Small circuit board with the charging socket of a desktop device. The origin is the socket's axis, x sideways, y downward, in mm.
- Rests on two posts at x = ±9, y = 0, with 1.7 mm screws. A plug pushes it off the posts with 20 N.
- USB-C socket at the origin: four tabs 0.4 x 0.3, spaced 4.8 x 4.3.
- Slide switch at x = 16.5: three pins 0.5 x 0.3, 2 apart, and two legs 0.4 x 1.2, 8.2 apart.
- Plug headers of 1.25 pitch, with pins 0.3 square, on the side away from the posts at y = 6.5: ten ways at x = 0, three at x = 12, two at x = -12.4.
- A two-wire lead, about 2 wide, comes down on the posts' side, past the upper edge at x = -12.4, and plugs into the two-way header.
- Room: speaker collar at y = -5.1, floor at y = 9.2, side wall at x = 22.8. Case bosses, 3.8 across, stand at x = ±17.8, y = 4.8.
- 30,000 a year, dry rooms.

The case bosses shape the outline. The main field is 31 mm wide and 13.2 mm high, which passes between them with about 0.4 mm a side. The slide switch needs more width, so a wing only 6.8 mm high runs out to x = 22.3 above one boss, 0.5 mm clear of it.

FR4, 1.2 mm thick, is stiff enough for the plug. Between screws 18 mm apart, 20 N give 20 x 18 / 4 = 90 N·mm. On at least 11 mm of width between the holes that is 34 MPa, far below what the laminate bears.

All connectors are anchored by solder in through holes, since plugs and fingers pull at them: 0.7 mm for the socket's tabs, 0.5 mm for header pins, and 0.8 and 1.5 mm for the slide switch. A slot 2.6 mm wide and 4.6 mm deep in the upper edge lets the two-wire lead through to the other side.

CAD program (FreeCAD, mm):

```python
"""Port board. The origin lies under the receptacle, and +y is downward."""

import FreeCAD as App
import Part
from FreeCAD import Vector

CLEAR_D = 1.9
BOARD_T = 1.2
NOTCH_R = 0.6
WAY_PITCH = 1.25
PORT_WAYS, CELL_WAYS, SPEAKER_WAYS = 10, 3, 2
HEADER_PIN_HOLE = 0.5
SLIDE_PIN_PITCH = 2
SLIDE_PIN_HOLE = 0.8
SLIDE_LEG_PITCH = 8.2
SLIDE_LEG_HOLE = 1.5
LEAD_NOTCH_W = 2.6
POWER_X = 16.5
USB_TAB_PITCH = (4.8, 4.3)
USB_TAB_HOLE = 0.7
PORT_W, PORT_H, PORT_R, PORT_UP, PORT_HOLE_PITCH = 31, 13.2, 1, 2.2, 18
WING_X, WING_H, LEAD_SLOT_D = 22.3, 6.8, 4.6  # the wing carries the power switch, and the slot holds the speaker's lead
PORT_HEADER_UP, CELL_SOCKET_X, SPEAKER_SOCKET_X = 6.5, 12, -12.4
PORT_HEADERS = {"Port header": (0, PORT_WAYS), "Cell socket": (CELL_SOCKET_X, CELL_WAYS), "Speaker socket": (SPEAKER_SOCKET_X, SPEAKER_WAYS)}


def round_corners(shape, radius):
    """Fillet the upright edges."""
    return shape.makeFillet(radius, [e for e in shape.Edges if e.BoundBox.ZLength > BOARD_T / 2])


def hole_row(x, y, pitch, count, diameter):
    """Cylinders for a row of holes along x, centred on (x, y)."""
    start = x - pitch * (count - 1) / 2
    return [Part.makeCylinder(diameter / 2, BOARD_T + 2, Vector(start + i * pitch, y, -1)) for i in range(count)]


top = PORT_UP - PORT_H / 2
board = Part.makeBox(PORT_W, PORT_H, BOARD_T, Vector(-PORT_W / 2, top, 0))
wing = Part.makeBox(WING_X, WING_H, BOARD_T, Vector(0, top, 0))
board = round_corners(board.fuse(wing).removeSplitter(), PORT_R)

notch = Part.makeBox(LEAD_NOTCH_W, 2 * LEAD_SLOT_D, BOARD_T + 2, Vector(SPEAKER_SOCKET_X - LEAD_NOTCH_W / 2, top - LEAD_SLOT_D, -1))
board = board.cut(round_corners(notch, NOTCH_R))

holes = hole_row(0, 0, PORT_HOLE_PITCH, 2, CLEAR_D)
for y in (-USB_TAB_PITCH[1] / 2, USB_TAB_PITCH[1] / 2):
    holes += hole_row(0, y, USB_TAB_PITCH[0], 2, USB_TAB_HOLE)
for x, ways in PORT_HEADERS.values():
    holes += hole_row(x, PORT_HEADER_UP, WAY_PITCH, ways, HEADER_PIN_HOLE)
holes += hole_row(POWER_X, 0, SLIDE_PIN_PITCH, 3, SLIDE_PIN_HOLE)
holes += hole_row(POWER_X, 0, SLIDE_LEG_PITCH, 2, SLIDE_LEG_HOLE)

result = board.cut(holes)
Part.show(result)
```
